- Wheel body for a toy car, used in all three places: driven, free and front.
- Datum: middle plane; the outer side is positive.
- Tyre: soft, 25 mm outside and 4.7 mm wide. It must stay on when the wheel skids, without glue.
- Axle: steel, with a knurled tip, 1.5 mm across and 1.58 over the knurl, that comes from the inner side and turns with the wheel. The bearing beside it ends at −2.75 mm on the free and front wheels, and at −6.2 mm on the driven wheel, where the gear's hub lies between.
- Driven wheel only: a gear disc, 18.3 mm across, lies at −2.3 mm. Its socket, 4.16 mm round with flats 3.36 mm apart, reaches in from −2.7 to −0.9 mm and passes on 1.4 mN m.
- Worst load: 8.8 N upward with 7 N sideways.
- Visible from outside, and handled by children.
- 300,000 a year.

One shape for all three places means one mould, so each rim carries the gear's key even where no gear sits. It is injection-moulded in ABS.

The tyre lies in a groove 16.6 mm across and 2.8 wide, between flanges that stand 0.85 mm higher and hold it in a skid. The groove is an undercut, and two slides form it.

The axle is pressed 4 mm deep in a 1.48 bore. The hub is closed outside, so the axle bottoms and sets the wheel's place, and no steel end shows. The key is the hub's inner end: 4.2 mm round with two flats 3.4 apart.

Between hub and groove runs a dished wall, 1.1 mm thick at the hub. The dish stiffens it against the sideways load and looks like a racing wheel. Five oval slots, 3.4 × 1.7 mm, let the eye see it turn.

The model, in build123d:

```python
"""Rim. Dished wheel with a tyre groove and a closed hub; z points outward."""

from math import radians, tan
from build123d import *

PIN_GRIP = 0.02
LEAD_IN = 0.3
BLEND = 0.4  # on the edges that show
PIN_D = 1.5
PIN_SEAT = 4
RIM_R, RIM_WIDTH, RIM_LIP = 9.15, 4.6, 1
GROOVE_R, FLANGE = 8.3, 0.9
DISH_DEPTH, DISH_WALL = 1.7, 1.1
HUB_R, HUB_TOP, CAP_R, CAP_TOP = 2.8, 1.7, 1.8, 2.7
HUB_END, SPIGOT_R, SPIGOT_FLATS = 2.6, 2.1, 3.4
SLOTS, SLOT_CIRCLE_R, SLOT_LENGTH, SLOT_WIDTH = 5, 6, 3.4, 1.7
AXLE_TIP = PIN_SEAT - HUB_END  # beyond the wheel's middle
UP = (Align.CENTER, Align.CENTER, Align.MIN)


def post(at, radius, start, end, mode=Mode.ADD, taper=0):
    """A round boss or hole along z, which narrows by taper from start to end."""
    with Locations(Plane((*at, start), z_dir=(0, 0, end - start))):
        if taper:
            Cone(radius, radius - abs(end - start) * tan(radians(taper)), abs(end - start), align=UP, mode=mode)
        else:
            Cylinder(radius, abs(end - start), align=UP, mode=mode)


def bore(at, diameter, mouth, end):
    """A hole along z with a lead-in at its mouth."""
    post(at, diameter / 2, mouth, end, Mode.SUBTRACT)
    post(at, diameter / 2 + LEAD_IN * tan(radians(30)), mouth, mouth + (LEAD_IN if end > mouth else -LEAD_IN), Mode.SUBTRACT, 30)


def flatted(radius, across, angle=0):
    """A circle with two flats that face along angle."""
    with BuildSketch() as outline:
        Circle(radius)
        Rectangle(across, 3 * radius, rotation=angle, mode=Mode.INTERSECT)
    return outline.sketch


face, lip_r, barrel_r = RIM_WIDTH / 2, RIM_R - RIM_LIP, GROOVE_R - 1
dish, back = face - DISH_DEPTH, face - DISH_DEPTH - DISH_WALL
with BuildPart() as rim:
    with BuildSketch(Plane.XZ) as section:
        with BuildLine():
            Polyline((HUB_R, dish), (HUB_R, HUB_TOP), (CAP_R, HUB_TOP), (CAP_R, CAP_TOP), (0, CAP_TOP), (0, back), (HUB_R, back))
            RadiusArc((HUB_R, back), (barrel_r, back + 1.1), -14)
            Polyline((barrel_r, back + 1.1), (barrel_r + 0.05, -face), (RIM_R, -face), (RIM_R, FLANGE - face), (GROOVE_R, FLANGE - face),
                     (GROOVE_R, face - FLANGE), (RIM_R, face - FLANGE), (RIM_R, face), (lip_r, face))
            RadiusArc((lip_r, face), (HUB_R, dish), 12)
        make_face()
        fillet([v for v in section.vertices() if (round(v.X, 2), round(v.Y, 2)) in ((HUB_R, HUB_TOP), (CAP_R, CAP_TOP))], 0.5)
        fillet([v for v in section.vertices() if abs(v.Y - face) < 0.01], BLEND)
    revolve(axis=Axis.Z)
    extrude(Pos(Z=back) * flatted(SPIGOT_R, SPIGOT_FLATS), back + HUB_END, dir=(0, 0, -1))  # key for the wheel gear
    chamfer(rim.faces().sort_by(Axis.Z)[0].edges(), 0.2)
    with BuildSketch():
        with PolarLocations(SLOT_CIRCLE_R, SLOTS):
            Ellipse(SLOT_WIDTH / 2, SLOT_LENGTH / 2)
    extrude(amount=face, both=True, mode=Mode.SUBTRACT)
    bore((0, 0), PIN_D - PIN_GRIP, -HUB_END, AXLE_TIP)

result = rim.part
```
